Under the nose of a cleaning robot, two of these parts meet the sprung contacts of its dock.

Datum: the centre of the plastic seat's outer face, z into the robot, mm.
- Seat: 22.6 × 18 and 4 thick. At each end, x ±11.4, there is a slot 1.2 × 7.2 right through it. A third opening, 4 × 2.4, lies at y 9.75.
- Dock contact: lands near the centre, and may miss by 8 in x and 7 in y.
- Wire: ends in a standard receptacle for a 2.8 × 0.5 tab, which covers z 5.5 to 12 at y 9.75.
- Current: 0.6 A at 19 V.
- The contact rubs at each docking, and mopping leaves the area damp.
- It must not come loose when the receptacle is pushed on.
- 400,000 a year.

Contact face, fixing and terminal all come from one strip of 0.5 brass, blanked and bent on a multi-slide. That saves a soldered joint, and 0.5 is also the thickness the receptacle wants. Brass takes bends with an inside radius equal to its thickness. Nickel plating keeps the rubbed, damp face from tarnishing.

The face is 21.6 × 18 with 2 mm corners, so a contact that is 8 and 7 off still lands on it. At each end a tab 6 wide passes through the seat's slot and is folded inward over the 4 mm of plastic. The plate is then clamped from both sides without screws or glue. The face is as wide as the seat is between its slots, so the bends start just where the plastic ends, below and above. With a face of 21 they would start 0.3 sooner at each end, and the square edges of the plastic would stand 0.08 into the brass. The tabs rise at x 11.3 to 11.8, which leaves 0.2 to the outer end of each slot.

The terminal rises at y 9.75 to z 12, 2.8 wide, which gives the receptacle its full 6.5 of grip. Its section of 1.4 mm² carries 0.6 A at 0.43 A/mm², so it stays cool.

CAD program (build123d, mm):

```python
"""Charging plate."""

import math
from build123d import *

DRAFT = 0.6  # degrees, for moulded walls; this plate has none, and every call below sets 0
PLATE_SIZE = (21.6, 18)  # as wide as the seat between its slots, whose square edges so clear the bends
PLATE_T = 0.5
PLATE_LEG, PLATE_GRIP, PLATE_FOLD = 6, 4, 2.5
BLADE_W = 2.8
BLADE_H = 12


def shape(*corners):
    """A polygon; a third number rounds that corner."""
    face = Face(Wire.make_polygon([c[:2] for c in corners]))
    for x, y, r in (c for c in corners if len(c) > 2 and c[2]):
        face = face.fillet_2d(r, [face.vertices().sort_by_distance((x, y, 0))[0]])
    with BuildSketch() as outline:
        add(face)
    return outline.sketch


def beside(path, by):
    """The same polyline, so far to its right."""
    ways = [(Vector(b[:2]) - Vector(a[:2])).normalized() for a, b in zip(path, path[1:])]
    normals = [Vector(w.Y, -w.X) for w in (ways[0], *ways, ways[-1])]
    return [tuple(Vector(p[:2]) + (m + n) * (by / (1 + m.dot(n))))[:2] for p, m, n in zip(path, normals, normals[1:])]


def band(path, width):
    """A strip along a polyline; a third number is the middle radius of that bend, negative to the right."""
    sides = [[(*q, abs(p[2] + by) if len(p) > 2 else 0) for p, q in zip(path, beside(path, by))] for by in (width / 2, -width / 2)]
    return shape(*sides[0], *reversed(sides[1]))


def prism(outline, z0, z1, draft=DRAFT, plane=Plane.XY):
    """The outline at z0, drawn to z1 and narrowing on the way."""
    solids = []
    for face in outline.faces():
        solid = Solid.extrude(face.moved(Pos(0, 0, z0)), (0, 0, z1 - z0))
        if draft:
            walls = [f for f in solid.faces() if abs(f.normal_at().Z) < 0.5]
            solid = solid.draft(walls, Plane((0, 0, z0), z_dir=(0, 0, z1 - z0)), draft)
        solids.append(solid.moved(plane.location))
    return Part(solids)


def pad(outline, z0, z1, draft=DRAFT, plane=Plane.XY):
    add(prism(outline, z0, z1, draft, plane))


BLADE_Y = PLATE_SIZE[1] / 2 + 1.5 * PLATE_T


def plate_section(folded):
    x, t = PLATE_SIZE[0] / 2 + 1.5 * PLATE_T, PLATE_T
    top = PLATE_GRIP + t / 2
    end = [(x - PLATE_FOLD, top), (x, top, -1.5 * t)] if folded else [(x, top + PLATE_FOLD - 1.5 * t * (2 - math.pi / 2))]
    half = [*end, (x, -t / 2, -1.5 * t)]
    return band([*half, *[(-p[0], *p[1:]) for p in reversed(half)]], t)


folded = True

with BuildPart() as plate:
    with BuildSketch():
        RectangleRounded(*PLATE_SIZE, 2)
    extrude(amount=-PLATE_T)
    pad(plate_section(folded), -PLATE_LEG / 2, PLATE_LEG / 2, 0, Plane.XZ)  # tabs, folded over inside
    pad(band([(0, -PLATE_T / 2), (BLADE_Y, -PLATE_T / 2, 1.5 * PLATE_T), (BLADE_Y, BLADE_H)], PLATE_T), -BLADE_W / 2, BLADE_W / 2, 0, Plane.YZ)

result = plate.part
```
